Inside a robot's camera tower, sensors look forward and back past the post that carries everything. They sit to one side of that post and well in front of it. Three holders are needed per robot: two forward, one to the rear.
- Datum: the post's centreline. Its front and rear faces lie 40 mm from it and are 40 mm wide.
- Each face has M4 threads 8 mm to either side of the centreline.
- The sensor's back lies 94 mm from the centreline, its middle 77 mm to the side, with two M3 threads 28 mm apart on a level line.
- Sensors are 26 mm high or more; the heaviest weighs 160 g.
- The tower's cover begins 119 mm out.
- Knocks of 5 g in the van.
- 900 a year, preferably of one kind.

To get from the post's face to a point 54 mm farther out and 77 mm to the side, I bend a strip into a Z. One leg lies on the post, one runs outward 11 mm past the post's edge, and the last lies behind the sensor. It is 2 mm aluminium, 26 mm wide like the smallest sensor, laser-cut and bent twice.

All four holes lie on the strip's middle line. Turned over, the same piece therefore fits the rear face, and one kind serves all three places.

At 5 g the heaviest sensor pulls with 7.8 N, 69 mm beyond the nearer post screw. Across that 4.5 mm hole the stress is 7.8 x 69 / (21.5 x 2² / 6) = 38 MPa, far below yield. A tall camera held on one level pair of screws may still quiver while driving, so I'd check its pictures for that.

The part in OpenSCAD (millimetres):

```openscad
// Tower bracket, as it sits on the post's front face. The post's centreline stands at x = 165, y = 0; the front is -y, and the strip's middle line lies at z = 0.

$fn = 96;
eps = 0.5;

CLEAR_3 = 3.4;
CLEAR_4 = 4.5;
TOWER_EYE_X = 242;
SHEET = 2;
TOF = [40, 26, 22];
TOF_HOLES = 28;
SPINE = [40, 80];
SPINE_X = 165;
SPINE_IN = SPINE_X - SPINE[0] / 2;
BRACKET_KNEE = 196;
BRACKET_Y = 94;
BRACKET_SCREW_X = [157, 173];

BEND_IN = SHEET;  // inside radius of the bends
BEND_OUT = BEND_IN + SHEET;
START_X = SPINE_IN + 4;
END_X = TOWER_EYE_X + TOF[0] / 2;
POST_FACE = -SPINE[1] / 2;

function arc(centre, r, from, to, steps = $fn / 4) =
    [for (i = [0 : steps])
        let (a = from + (to - from) * i / steps)
        centre + r * [cos(a), sin(a)]];

// The section of a bent sheet.
module folded() {
    bend_1 = [BRACKET_KNEE + SHEET / 2 - BEND_OUT, POST_FACE - BEND_OUT];
    bend_2 = [BRACKET_KNEE - SHEET / 2 + BEND_OUT, -BRACKET_Y + BEND_OUT];
    polygon(concat(
        [[START_X, POST_FACE]],
        arc(bend_1, BEND_OUT, 90, 0),
        arc(bend_2, BEND_IN, 180, 270),
        [[END_X, -BRACKET_Y + SHEET], [END_X, -BRACKET_Y]],
        arc(bend_2, BEND_OUT, 270, 180),
        arc(bend_1, BEND_IN, 0, 90),
        [[START_X, POST_FACE - SHEET]]
    ));
}

// A hole through the sheet whose front face lies at y.
module hole(x, y, d) {
    translate([x, y - eps, 0])
        rotate([-90, 0, 0])
            cylinder(d = d, h = SHEET + 2 * eps);
}

difference() {
    linear_extrude(height = TOF[1], center = true)
        folded();
    for (x = BRACKET_SCREW_X)
        hole(x, POST_FACE - SHEET, CLEAR_4);
    for (side = [-1, 1])
        hole(TOWER_EYE_X + side * TOF_HOLES / 2, -BRACKET_Y, CLEAR_3);
}
```
